Between a small tank's lid and its camera mast lies this base, which also holds the motor driver board. Datum: middle of the lid's top face; x forward.

- Board: 52.4 × 51.6 × 1.6 mm, centred at x = -2.6. Its M2.5 holes are 23 mm fore and aft and 22.8 mm to each side of its centre. Leave at least 5 mm of air under its solder joints.
- Mast foot: x = -39.8 to -29.8, 60 mm wide. Four M3 screws come from under the lid at (-34.8, ±8 and ±24) and end in the mast.
- Two more M3 screws from under the lid, at (29.5, ±8), end in this part.
- Plugged leads rise through an 11 × 12 mm way at (-12, 24). They pass the board in a notch in its +y edge, 12 mm wide about x = -12 and cut in to y = 17.5.
- A knock on the mast tips its foot with 3 N m.
- 20 a year.

The mast's screws pass right through, so under the foot this part is only squeezed. A flat 3 mm plate is enough, with rear tabs that widen it beneath the ends of the 60 mm foot.

Four 7 mm posts lift the board to 9 mm, which leaves 6 mm of air beneath it, and hold M2.5 inserts. The front screws need depth for their inserts, so the front edge rises into a 14 mm high block. It stands 1.4 mm ahead of the board and 3.4 mm above its top.

The lead way overlaps the plate's edge at y = 27 and so becomes an open notch.

PETG is filament-printed flat on the plate, and everything else grows upward without support. Two front tabs, small lips on all four tabs and two lugs at the front complete the outline.

The model, in OpenSCAD:

```openscad
// Carrier. Carries the driver board and the mast; z = 0 lies on the deck.

$fn = 96;
eps = 0.01;

M3_CLEAR = 3.4;
WIRE_HOLE_AT = [-12, 24];
WIRE_HOLE = [11, 12];
WIRE_HOLE_R = 2;
INSERT_D = 4;
INSERT_HOLE = 6.5;
CARRIER_X = [-40, 29.5];
CARRIER_Y = 27;
CARRIER_T = 3;
CARRIER_TABS = [[16.3, 25], [-40, -31]];
CARRIER_TAB_Y = 35.3;
TAB_LIP = 1.8;
TAB_LIP_H = 6;
NOSE_X = [25, 34.4];
NOSE_Y = [17, 13];
NOSE_H = 14;
LUG_X = [27, 31.8];
LUG_Y = [17.6, 25.5];
LUG_H = 17;
NOSE_SCREW = [29.5, 8];
MAST_SCREWS = [for (y = [24, 8, -8, -24]) [-34.8, y]];
DRIVER_X = -2.6;
DRIVER_LIFT = 9;
DRIVER_HOLE = [23, 22.8];

// A box between two x, two y and two z.
module block(xs, ys, zs) {
    translate([xs[0], ys[0], zs[0]])
        cube([xs[1] - xs[0], ys[1] - ys[0], zs[1] - zs[0]]);
}

// Upright cylinders, or holes, at several points.
module posts(d, points, z0, z1) {
    for (p = points)
        translate([p[0], p[1], z0])
            cylinder(d = d, h = z1 - z0);
}

function corners(x, y) = [for (i = [1, -1], j = [1, -1]) [i * x, j * y]];

function pair(x, y) = [[x, y], [x, -y]];

module wire_hole() {
    translate(WIRE_HOLE_AT)
        offset(r = WIRE_HOLE_R)
            square([WIRE_HOLE[0] - 2 * WIRE_HOLE_R, WIRE_HOLE[1] - 2 * WIRE_HOLE_R], center = true);
}

DRIVER_SCREWS = [for (p = corners(DRIVER_HOLE[0], DRIVER_HOLE[1])) [DRIVER_X + p[0], p[1]]];

// The half on the +y side.
module half_carrier() {
    block(CARRIER_X, [0, CARRIER_Y], [0, CARRIER_T]);
    for (xs = CARRIER_TABS) {
        block(xs, [0, CARRIER_TAB_Y], [0, CARRIER_T]);
        block(xs, [CARRIER_TAB_Y - TAB_LIP, CARRIER_TAB_Y], [0, TAB_LIP_H]);
    }
    linear_extrude(NOSE_H)
        polygon([
            [NOSE_X[0], 0],
            [NOSE_X[1], 0],
            [NOSE_X[1], NOSE_Y[1]],
            [CARRIER_X[1], NOSE_Y[0]],
            [CARRIER_X[1], CARRIER_Y],
            [NOSE_X[0], CARRIER_Y]
        ]);
    block(LUG_X, LUG_Y, [0, LUG_H]);
}

module carrier() {
    difference() {
        union() {
            half_carrier();
            mirror([0, 1, 0]) half_carrier();
            posts(7, DRIVER_SCREWS, CARRIER_T - eps, DRIVER_LIFT);
        }
        posts(3.5, DRIVER_SCREWS, CARRIER_T, DRIVER_LIFT + eps);  // M2.5 inserts
        posts(INSERT_D, pair(NOSE_SCREW[0], NOSE_SCREW[1]), -eps, INSERT_HOLE + 2);
        posts(M3_CLEAR, MAST_SCREWS, -eps, CARRIER_T + eps);
        translate([0, 0, -eps])
            linear_extrude(CARRIER_T + 2 * eps)
                wire_hole();
    }
}

carrier();
```
